- Seat between a wooden gantry beam and the two profile rails of a small mill's cross axis.
- Datum: middle of the beam's underside; x along it, z up (mm). The beam's face is 264 x 80.
- Rails: 12 wide, 205 long, at z 18 and 62, screw holes every 25 from x -87.5 to 87.5.
- Screws of 2.9 x 19 hold the rails through 3.5 of rail and this part, and need 12 in the timber.
- A home switch sits on the same face, with holes at x -81 and -67, z 40.
- Stop pins of 8 diameter stand out of the beam at x ±103, z 40.
- Screws with 5.5 heads are reached from this side at x ±106 and ±126, z 5.5, 20.5, 59.5 and 74.5.
- The worst cut pulls or pushes one rail with 132 N.
- Just one is needed.

Rails screwed straight onto pine would press their edges into the soft grain. One aluminium sheet under both gives them a common hard seat, and its flat outline is a plain laser job.

It is 3 mm thick. The rail screws then still have 19 - 3.5 - 3 = 12.5 mm in the beam, and there is depth for countersunk heads.

The plate is 263 mm long, 0.5 mm short of the beam at each end. It is 69 mm high from the beam's underside, which leaves the top row of hidden screws, at z 74.5, uncovered. The other three rows pass through twelve 6 mm holes, wide enough for their 5.5 mm heads.

The stop pins have 8.4 mm holes, so they bear in the beam and not on the sheet's edge. Rail and switch holes are 3.4 mm. Two countersunk screws at x ±45 hold the plate while the rails go on.

The model, in build123d:

```python
"""Rail backing. Lies under the X rails and the X home switch; three of the four rows of hidden screws come out through it.

The origin is the middle of the plate's back, 34.5 above the beam's underside; x runs along the beam, y up and z out of the beam's face.
"""

from collections import namedtuple
from build123d import *

TIMBER_T = 38
TIMBER_W = 89
WIDTH, DEPTH, HEIGHT = 280, 371, 345
HALF = WIDTH / 2
INNER = HALF - TIMBER_T
POST_H = HEIGHT - TIMBER_T
FRONT_POST_W, REAR_POST_Y = 94, DEPTH - TIMBER_W
LOWER_W = 64  # width of the lower timbers in the mill's frame
LOWER_INNER = INNER - LOWER_W
RAIL_PITCH = 25
RAIL_WEB = 3.5
SHORT_RAIL = 205
BLOCK_TOP = 13
BLOCK_ACROSS = 20
BLOCK_C = (21.7, 15)
STOP_D = 8
STOP_L = 40
STOP_GAP = 2
Z_RAIL_X, Z_RAIL_TOP = 116, 306
STRIP_T = 2
GANTRY_Z, BEAM_H = 222, 80
BEAM_TOP = GANTRY_Z + BEAM_H / 2
GANTRY_FRONT = FRONT_POST_W + STRIP_T + BLOCK_TOP
GANTRY_REAR = REAR_POST_Y - STRIP_T - BLOCK_TOP
BEAM_FACE = GANTRY_REAR - TIMBER_T
BEAM_HALF = 132
Z_BLOCK_SPREAD = 27
BUSH_D = 6
BUSH_L = 27
LEAF_T = 1
X_HALF = 61
BACKING_T, BACKING_H = 3, 69
X_RAIL_SPREAD = 22
SPINDLE_Y = 198
CARRIAGE_W = 72
Y_HALF = 70
SENSOR_L = 26
SENSOR_PITCH = 14
FROM_BELOW = Rot(180, 0, 0)
FROM_FRONT = Rot(90, 0, 0)
FROM_RIGHT = Rot(0, 0, 90) * Rot(90, 0, 0)
SIDES = (1, -1)
HIGH = (Align.CENTER, Align.CENTER, Align.MAX)


def square(across, along=None):
    """The four corners of a hole pattern."""
    return [(i * across / 2, j * (along or across) / 2) for i in SIDES for j in SIDES]


def spread(places, points, z=0):
    """The points of a pattern on each of the places, z above it."""
    return [place * Pos(x, y, z) for place in places for x, y in points]


def raised(places, z):
    return [place * Pos(0, 0, z) for place in places]


def rail_holes(length):
    count = int(length // RAIL_PITCH)
    return [((k - (count - 1) / 2) * RAIL_PITCH, 0) for k in range(count)]


def block_holes(kind):
    return square(kind[1], BLOCK_ACROSS)


FRONT_BEAM, REAR_BEAM = (Pos(0, y + TIMBER_T / 2, BEAM_TOP - BEAM_H) for y in (GANTRY_FRONT + LEAF_T, BEAM_FACE))
Z_RAIL_Z = Z_RAIL_TOP - SHORT_RAIL / 2
REAR_Z_RAIL = {s: Pos(s * Z_RAIL_X, REAR_POST_Y - STRIP_T, Z_RAIL_Z) * FROM_FRONT * Rot(0, 0, -s * 90) for s in SIDES}
REAR_Z_BLOCKS = [Pos(0, 0, GANTRY_Z + k * Z_BLOCK_SPREAD - Z_RAIL_Z) * rail for rail in REAR_Z_RAIL.values() for k in SIDES]
X_RAILS = [Pos(0, BEAM_FACE - BACKING_T, GANTRY_Z + k * X_RAIL_SPREAD) * FROM_FRONT for k in SIDES]
X_RAIL_SCREWS = spread(X_RAILS, rail_holes(SHORT_RAIL), RAIL_WEB)
BUSHES = spread(REAR_Z_BLOCKS, block_holes(BLOCK_C), BLOCK_TOP)
Z_BLOCK_SCREWS = raised(BUSHES, BUSH_L)
BACKING = Pos(0, BEAM_FACE, BEAM_TOP - BEAM_H + BACKING_H / 2) * FROM_FRONT
BACKING_SCREWS = [Pos(x, BEAM_FACE - BACKING_T, GANTRY_Z) * FROM_FRONT for x in (-45, 45)]
Stop = namedtuple("Stop", "place out")
X_STOPS = [Stop(Pos(s * (X_HALF + CARRIAGE_W / 2 + STOP_GAP + STOP_D / 2), BEAM_FACE, GANTRY_Z) * FROM_FRONT, STOP_L / 2) for s in SIDES]
SENSOR_HOLES = [(k * SENSOR_PITCH / 2, 0) for k in SIDES]
Z_HOME_X, Z_HOME_Y, Y_HOME_Z = -109, FRONT_BEAM.position.Y, 28
SENSORS = [Pos(-LOWER_INNER, SPINDLE_Y - Y_HALF - SENSOR_L / 2, Y_HOME_Z) * FROM_RIGHT, Pos(Z_HOME_X + 1 - SENSOR_L / 2, Z_HOME_Y, POST_H) * FROM_BELOW,
           Pos(-X_HALF - SENSOR_L / 2, BEAM_FACE - BACKING_T, GANTRY_Z) * FROM_FRONT]
SENSOR_FEET = spread(SENSORS, SENSOR_HOLES)
Bore = namedtuple("Bore", "place d depth sink tap")
PITCHES = {3: 0.5, 4: 0.7, 5: 0.8}


def bores(places, d, depth, start=0, sink=0, tap=0):
    """Holes that begin start under each place."""
    return [Bore(place * Pos(0, 0, -start), d, depth, sink, tap) for place in places]


def own(place, holes):
    """The holes as the piece at that place has them."""
    return [hole._replace(place=place.inverse() * hole.place) for hole in holes]


BACKING_HOLES = own(BACKING, bores(BACKING_SCREWS, 3.2, BACKING_T, sink=6))


def drill(holes):
    """Cuts the holes in the part that is being built."""
    kinds = {}
    for hole in holes:
        kinds.setdefault(hole[1:], []).append(hole.place)
    for (d, depth, sink, tap), places in kinds.items():
        with Locations(*places):
            Cylinder(d / 2, tap or depth, align=HIGH, mode=Mode.SUBTRACT)
            if 0 < tap < depth:
                Cylinder((d - PITCHES[d]) / 2, depth, align=HIGH, mode=Mode.SUBTRACT)
            if sink:
                Cone(d / 2, sink / 2, (sink - d) / 2, align=HIGH, mode=Mode.SUBTRACT)


def points_of(place, places):
    """Where the places lie on the face of the piece at that place."""
    return [tuple((place.inverse() * other).position)[:2] for other in places]


with BuildPart() as part:
    with BuildSketch():
        RectangleRounded(2 * BEAM_HALF - 1, BACKING_H, 1)
        with Locations(*points_of(BACKING, X_RAIL_SCREWS + SENSOR_FEET[4:])):
            Circle(3.4 / 2, mode=Mode.SUBTRACT)
        with Locations(*[(x, y) for x, y in points_of(BACKING, Z_BLOCK_SCREWS) if y < BACKING_H / 2]):
            Circle(BUSH_D / 2, mode=Mode.SUBTRACT)
        with Locations(*points_of(BACKING, [stop.place for stop in X_STOPS])):
            Circle((STOP_D + 0.4) / 2, mode=Mode.SUBTRACT)
    extrude(amount=BACKING_T)
    drill(BACKING_HOLES)

result = part.part
```
